- This part sits on a battery's terminal post, under the lid. It keeps a rubber ring squeezed for life and helps to carry the current.
- Datum: the post's axis and its downward shoulder, 13.8 mm across. Below the shoulder the post, of 1050 aluminium, is 12.9 mm across for 1.9 mm, then 11 mm.
- The ring, 19 mm across and 2.0 mm thick when free, must fill the 1.4 mm between datum and lid.
- It must also hold up a plastic insulator, which has a 22 mm hole round the ring and ends 0.1 mm above datum.
- A flat aluminium conductor lies 2.2 mm below datum and is joined to this part.
- A wall stands 14.5 mm from the axis.
- Peak current is 300 A, shared with the post's own joint to the conductor. Gas may press towards the lid once with 340 N. Electrolyte, a sodium salt in carbonates, wets the part at -40 to 70 °C.
- Two per cell, 2,000,000 a year.

The ring's squeeze must not depend on how hard somebody presses, so the plate stops metal to metal on the post's shoulder. Its 13 mm bore slips over the spigot with 0.1 mm of play and leaves a seat 0.4 mm wide. The ring is then held at 1.4 mm, a squeeze of 30%, and a laser weld at the spigot's end locks it.

That weld would stand proud under the conductor. A recess 16 mm across and 0.3 mm deep sinks it, and the face outside the recess stays flat for the conductor's weld. The thickness of 2.2 mm fills the height between shoulder and conductor. Whether it bends under the 340 N of gas force needs a pressure test.

The plate is 26 mm across, so it laps the insulator's hole by 2 mm all round and clears the wall by 1.5 mm.

1050 aluminium conducts well and welds to post and conductor. Cold heading upsets the ring shape with little waste; the web is then pierced out.

The model, in build123d:

```python
"""Terminal plate. Inside the cell, on the post's shoulder; its seam is sunk clear of the connector."""

from build123d import *

PLATE_D, PLATE_T, PLATE_BORE, WELD_ROOM_D, WELD_ROOM = 26, 2.2, 13, 16, 0.3
EDGE_R = 0.2


def revolved(profile, rounded=()):
    """A round piece from its half section (radius, height), with some corners rounded."""
    with BuildPart() as piece:
        with BuildSketch(Plane.XZ) as section:
            Polygon(*profile, align=None)
            for corner in rounded:
                fillet(section.vertices().sort_by_distance(profile[corner])[0], EDGE_R)
        revolve(axis=Axis.Z)
    return piece.part


seam = WELD_ROOM - PLATE_T

result = revolved([(PLATE_BORE / 2, 0), (PLATE_BORE / 2, seam), (WELD_ROOM_D / 2, seam), (WELD_ROOM_D / 2, -PLATE_T),
                 (PLATE_D / 2, -PLATE_T), (PLATE_D / 2, 0)], rounded=[2, 4, 5])
```
